A carbon brush takes 300 A off a turntable's collector, 82 mm across. This part guides the brush, backs up its spring and anchors the cables.

From the collector's axis outward, above a flat insulating plate:
- brush 50 wide, 20 high and 32 mm long, sliding on the plate; when new its back is at 73 mm;
- spring 12 mm across, 26 mm long when fitted, 33 N, sunk 3 mm into the brush's back;
- two sleeved braids, 6.5 mm, leaving the brush's back, one to each side;
- an M10 bolt for the cable lugs, facing outward, 11 mm of it in the thread;
- two M5 screws from below at 103 mm, 20 mm either side of the middle.

Nuts pass overhead, so stay under 25 mm high. Dust must not jam the brush. Build rate: 600 a year.

Brass suits a sliding guide in a dusty place: it doesn't rust onto the brush, it conducts, and it mills and taps cleanly. The block is 58 × 69 × 23 mm.

The channel is 50.4 mm wide and 20.2 mm high, so the brush has 0.2 mm of play on each side and 0.2 mm in height. It is milled from below, and the plate closes it. That leaves a roof of 2.8 mm and sides of 3.8 mm. The mouth starts at 44 mm, 3 mm off the collector.

The channel ends at 93 mm. A spring seat, 12.5 mm across and 3 mm deep, brings the spring to its 26 mm length. Side notches, 8 mm wide, let the 6.5 mm braids out behind the brush.

The last 20 mm are solid, for the M5 threads and a 14 mm deep M10 thread in the back. Its drill runs through into the spring seat.

The part in FreeCAD (millimetres):

```python
"""Brush holder."""

import FreeCAD as App
import Part
from FreeCAD import Vector
from math import radians, tan

BRUSH, BRUSH_PLAY = (50, 32, 20), 0.2
HOLDER_W, HOLDER_H, HOLDER_FROM, HOLDER_FLOOR, HOLDER_TO = 58, 23, 44, 93, 113
HOLDER_SCREWS = [(-20, 103), (20, 103)]
SPRING_SEAT_D, SPRING_SEAT = 12.5, 3  # one in the holder's floor and one in the brush's back
BRUSH_MIDDLE = BRUSH[2] / 2
NOTCH_Y = 83
NOTCH_W = 8
NOTCH_H = 15
PITCH = {2.5: 0.45, 3: 0.5, 4: 0.7, 5: 0.8, 6: 1, 8: 1.25, 10: 1.5}
TAP_DEPTH = {4: 9.5, 5: 10.5, 6: 12.5, 8: 14.5, 10: 14}
DRILL_POINT = 140


def tap_drill(d):
    return round(d - PITCH[d] + 0.01, 1)


def drill_depth(d):
    return TAP_DEPTH[d] + 2 * PITCH[d]


def point_of(d):
    return d / 2 / tan(radians(DRILL_POINT / 2))


def drilled(shape, d, depth, origin, direction):
    """Cuts a blind hole with its drill point."""
    shape = shape.cut(Part.makeCylinder(d / 2, depth, origin, direction))
    return shape.cut(Part.makeCone(d / 2, 0, point_of(d), origin + direction * depth, direction))


def tapped(shape, d, origin, direction):
    """Cuts a blind thread."""
    shape = shape.cut(Part.makeCylinder(d / 2, TAP_DEPTH[d], origin, direction))
    return drilled(shape, tap_drill(d), drill_depth(d), origin, direction)


CHANNEL_W, CHANNEL_H, CHANNEL_R = BRUSH[0] + 2 * BRUSH_PLAY, BRUSH[2] + BRUSH_PLAY, 4.5


def brush_channel():
    length = HOLDER_FLOOR - HOLDER_FROM + 2 * CHANNEL_R
    channel = Part.makeBox(CHANNEL_W, length, CHANNEL_H, Vector(-CHANNEL_W / 2, HOLDER_FLOOR - length, 0))
    upright = [e for e in channel.Edges if e.BoundBox.ZLength > CHANNEL_H / 2]
    return channel.makeFillet(CHANNEL_R, upright)


def make_brush_holder():
    holder = Part.makeBox(HOLDER_W, HOLDER_TO - HOLDER_FROM, HOLDER_H, Vector(-HOLDER_W / 2, HOLDER_FROM, 0))
    holder = holder.cut(brush_channel())
    holder = holder.cut(Part.makeBox(HOLDER_W, NOTCH_W, NOTCH_H, Vector(-HOLDER_W / 2, NOTCH_Y - NOTCH_W / 2, 0)))
    for x, y in HOLDER_SCREWS:
        holder = tapped(holder, 5, Vector(x, y, 0), Vector(0, 0, 1))
    holder = holder.cut(
        Part.makeCylinder(SPRING_SEAT_D / 2, SPRING_SEAT, Vector(0, HOLDER_FLOOR, BRUSH_MIDDLE), Vector(0, 1, 0))
    )
    back, inward = Vector(0, HOLDER_TO, BRUSH_MIDDLE), Vector(0, -1, 0)
    holder = holder.cut(Part.makeCylinder(10 / 2, TAP_DEPTH[10], back, inward))  # M10
    holder = holder.cut(Part.makeCylinder(tap_drill(10) / 2, HOLDER_TO - HOLDER_FLOOR, back, inward))
    return holder.removeSplitter()


result = make_brush_holder()
Part.show(result)
```
